- Job: closes one side of a sheet-metal cabinet; one on each side, 240 a year.
- Datum: front edge on the bench; y back, z up.
- It sits inside a bent 1.5 mm steel skin and is joined to it for good. The skin's inner face rises at y 1.5 from z 16 to 117.3 (inside radius 2), climbs at 40° towards (179.3, 266.5), turns there with radius 40 and runs level to y 790.
- The floor's rim lies against the inside up to z 36, with M4 threads at y 90, 395 and 700, z 28.
- On the left, a technician must reach plugs on boards at y 290 to 630. On the right, an inner opening at y 430 to 570, z 60 to 185 must be reachable. Both need a cover that opens only with a tool.
- Surroundings: indoor bench, splashes of buffer and alcohol.

The outline is the skin's inner profile, so the skin covers the wall's edge and the corner seam can be welded and ground flush. The same 1.5 mm steel as the skin suits that weld. The blank is laser-cut and stays flat, and the welded shell is powder-coated.

One opening, 380 x 180 mm with 10 mm corners, serves both sides. It spans y 240 to 620 and z 55 to 235, which uncovers the whole inner opening on the right and the boards' plugs on the left. It leaves 19 mm of sheet above the floor's rim.

Six self-clinching M3 nuts sit 7.5 mm outside the opening, three above and three below, for the cover's screws. Since the blank is flat, left and right differ only in the face from which the nuts are pressed.

CAD program (CadQuery, mm):

```python
"""Side wall."""

from math import radians, tan
import cadquery as cq

BASE_D = 790
FOOT_H = 16
CREASE_Z, DECK_Z, SLOPE, BROW_R = 118, 268, 40, 40
SKIN_T = 1.5
BEND_R = 2
RIM_H = 20
HATCH, HATCH_LAP = ((240, 620), (55, 235)), 15  # the opening in y and z, and how far its cover overlaps the sheet round it
THREAD = {2.5: (0.45, 2.9, 2, 4.5), 3: (0.5, 3.4, 2.5, 5.5), 4: (0.7, 4.5, 3, 7), 5: (0.8, 5.5, 4, 8.5), 6: (1, 6.6, 5, 10), 8: (1.25, 9, 6, 13)}
CLINCH = {3: (4.2, 6.3, 1.5), 4: (5.4, 7.9, 2), 5: (6.4, 8.7, 2)}

RIM_SCREW_Z = FOOT_H + RIM_H - 8
HATCH_W, HATCH_H = HATCH[0][1] - HATCH[0][0], HATCH[1][1] - HATCH[1][0]
HATCH_MIDDLE = (0, sum(HATCH[0]) / 2, sum(HATCH[1]) / 2)

# Corners of the shell's inner face, in y and z
crease = (SKIN_T, CREASE_Z - SKIN_T * tan(radians((90 - SLOPE) / 2)))
brow = (
    (DECK_Z - CREASE_Z) / tan(radians(SLOPE)) + SKIN_T * tan(radians(SLOPE / 2)),
    DECK_Z - SKIN_T,
)

wall = (
    cq.Workplane("YZ")
    .polyline([(SKIN_T, FOOT_H), crease, brow, (BASE_D, DECK_Z - SKIN_T), (BASE_D, FOOT_H)])
    .close()
    .extrude(SKIN_T)
    .edges(cq.selectors.NearestToPointSelector((SKIN_T / 2, *crease)))
    .fillet(BEND_R)
    .edges(cq.selectors.NearestToPointSelector((SKIN_T / 2, *brow)))
    .fillet(BROW_R)
)

side_screws = (
    cq.Workplane("YZ", origin=(0, BASE_D / 2, RIM_SCREW_Z))
    .rarray(BASE_D / 2 - 90, 1, 3, 1)
    .circle(THREAD[4][1] / 2)
    .extrude(SKIN_T)
)

hatch = (
    cq.Workplane("YZ", origin=HATCH_MIDDLE)
    .rect(HATCH_W, HATCH_H)
    .extrude(SKIN_T)
    .edges("|X")
    .fillet(10)
)

# Holes for self-clinching nuts
hatch_screws = (
    cq.Workplane("YZ", origin=HATCH_MIDDLE)
    .rarray((HATCH_W + HATCH_LAP) / 2, HATCH_H + HATCH_LAP, 3, 2)
    .circle(CLINCH[3][0] / 2)
    .extrude(SKIN_T)
)

result = wall.cut(side_screws).cut(hatch).cut(hatch_screws)
```
